- Job: the lower deck of a 7 inch quadcopter; everything else is fixed to it. 3,000 a year.
- Datum: centre between the motors, x to the tail, y across. Sizes in mm.
- M3 screws: posts at (-69, ±16), (86, ±9.8) and (±35.2, ±9.5); arm roots also at (±26.5, ±17.5).
- Electronics: M3 on a 30.5 square and M2 on a 20 square, both centred at (0, 0); M2 on a 20 square at (57, 0); a spare M3 30.5 square at (60.7, 0).
- Two upright camera plates, 2.5 thick, centred at y = ±10.75. Each has a foot from x = -79 to -73.5 that must not shift lengthwise.
- Load: four arms lie on it, each lifted with 22 N at (±96.9, ±111.5); sometimes one diagonal pulls alone.
- Live solder joints sit a few millimetres above it. Mass matters, and carbon plate isn't available.

The plate must tie four arm roots together, stay light and not conduct under the boards. I take 2.5 mm phenolic laminate, routed from sheet: 3,000 a year doesn't call for a blanking die, and hole patterns can change freely.

The outline follows the load. It is about 48 mm wide at the arm roots, 32 mm at the middle and 29 mm behind the nose, and 176 mm long. Two windows, at about x = -65 to -45 and 47 to 67, save mass. There is none between the arm pairs, where the plate bends most.

M3 holes are 3.2 mm and M2 holes 2.2 mm. The two camera slots are exactly as long as the feet, 5.5 mm, and 0.1 mm wider than their thickness. The cutter runs out sideways at each corner, so a square foot bears on both ends. Strength with one diagonal pulling is still to be tested.

CAD program (CadQuery, mm):

```python
"""Bottom plate."""

import math
import cadquery as cq

PLATE_T = 2.5
FRONT_POST, MID_POST, REAR_POST = (-69, 16), (35.2, 9.5), (86, 9.8)
ARM_NUT = (26.5, 17.5)
STACK_PITCH, SMALL_PITCH = 30.5, 20  # the two standard stack patterns
M3_HOLE = 3.2
M2_HOLE = 2.2
NOSE = [(-82.5, 4, 3), (-85.5, 10, 1.5), (-83, 15.5, 4), (-76, 20, 6), (-66, 21.5, 4)]
WAIST = [(7, 16, 4), (12, 18.5, 4), (19, 19, 4), (25, 24, 4), (33, 23.5, 4)]
BOTTOM_FORE = [(-61, 14.5, 4), (-42, 14.5, 6)]
BOTTOM_AFT = [(39, 18.8, 4), (49, 18.8, 3), (53, 15.5, 3), (68, 15.5, 3), (72, 19, 3), (79, 19, 2.5), (81, 14, 2), (88, 14.5, 3), (91.5, 9, 2), (85, 4, 3)]
BOTTOM_WINDOWS = [[(-66, 0, 2), (-60, 8, 2), (-50, 8, 2), (-44, 0, 2)], [(46, 0, 2), (52, 6, 2), (62, 6, 2), (68, 0, 2)]]  # none between the arms, where the plate bends most
SPARE_PATTERN_X = 60.7
CAMERA_BAY = 19  # standard micro camera
TAB_PLAY = 0.1
TAB_RELIEF = 0.8
FOOT_TAB = (-79, -73.5)
VTX_X = 57


def bend(before, p, after, r):
    """Start, middle and end of the arc that rounds the corner p."""
    a, b = (before - p).normalized(), (after - p).normalized()
    half = a.getAngle(b) / 2
    run = r / math.tan(half)
    return p + a * run, p + (a + b).normalized() * (r / math.sin(half) - r), p + b * run


def outline(corners):
    """A closed wire through corners (x, y, radius), each rounded by its radius."""
    points = [cq.Vector(c[0], c[1]) for c in corners]
    arcs = [bend(points[k - 1], points[k], points[(k + 1) % len(points)], c[2]) for k, c in enumerate(corners)]
    last = arcs[-1][-1]
    wire = cq.Workplane("XY").moveTo(last.x, last.y)
    for start, middle, end in arcs:
        wire = wire.lineTo(start.x, start.y).threePointArc((middle.x, middle.y), (end.x, end.y))
    return wire.close()


def flip(corners, sx=1, sy=-1):
    return [(sx * c[0], sy * c[1], *c[2:]) for c in corners]


def both_sides(half):
    """One half's corners, and their mirror image across the centre line."""
    return list(half) + flip([c for c in reversed(half) if c[1] != 0])


def pair(spot):
    return [spot, *flip([spot])]


def four(spot):
    return pair(spot) + flip(pair(spot), -1, 1)


def square(pitch, x=0):
    return [(x + u, v) for u, v in four((pitch / 2, pitch / 2))]


SIDE_Y = (CAMERA_BAY + PLATE_T) / 2


def tab_slot(tab, side):
    """As long as its tab; the cutter runs out sideways at each corner, so that the tab bears on both ends."""
    x, y, r = (tab[1] - tab[0]) / 2, (PLATE_T + TAB_PLAY) / 2, TAB_RELIEF
    return (
        cq.Workplane("XY", origin=(sum(tab) / 2, side * SIDE_Y, 0))
        .moveTo(x, -y)
        .lineTo(x, y)
        .threePointArc((x - r, y + r), (x - 2 * r, y))
        .lineTo(-x + 2 * r, y)
        .threePointArc((-x + r, y + r), (-x, y))
        .lineTo(-x, -y)
        .threePointArc((-x + r, -y - r), (-x + 2 * r, -y))
        .lineTo(x - 2 * r, -y)
        .threePointArc((x - r, -y - r), (x, -y))
        .close()
    )


plate = outline(both_sides(NOSE + BOTTOM_FORE + flip(WAIST[::-1], -1, 1) + WAIST + BOTTOM_AFT)).extrude(PLATE_T)
for window in BOTTOM_WINDOWS:
    plate = plate.cut(outline(both_sides(window)).extrude(PLATE_T))
for side in (1, -1):
    plate = plate.cut(tab_slot(FOOT_TAB, side).extrude(PLATE_T))

result = (
    plate
    .pushPoints(pair(FRONT_POST) + pair(REAR_POST) + four(MID_POST) + four(ARM_NUT) + square(STACK_PITCH) + square(STACK_PITCH, SPARE_PATTERN_X))
    .circle(M3_HOLE / 2)
    .cutBlind(PLATE_T)
    .pushPoints(square(SMALL_PITCH) + square(SMALL_PITCH, VTX_X))
    .circle(M2_HOLE / 2)
    .cutBlind(PLATE_T)
)
```
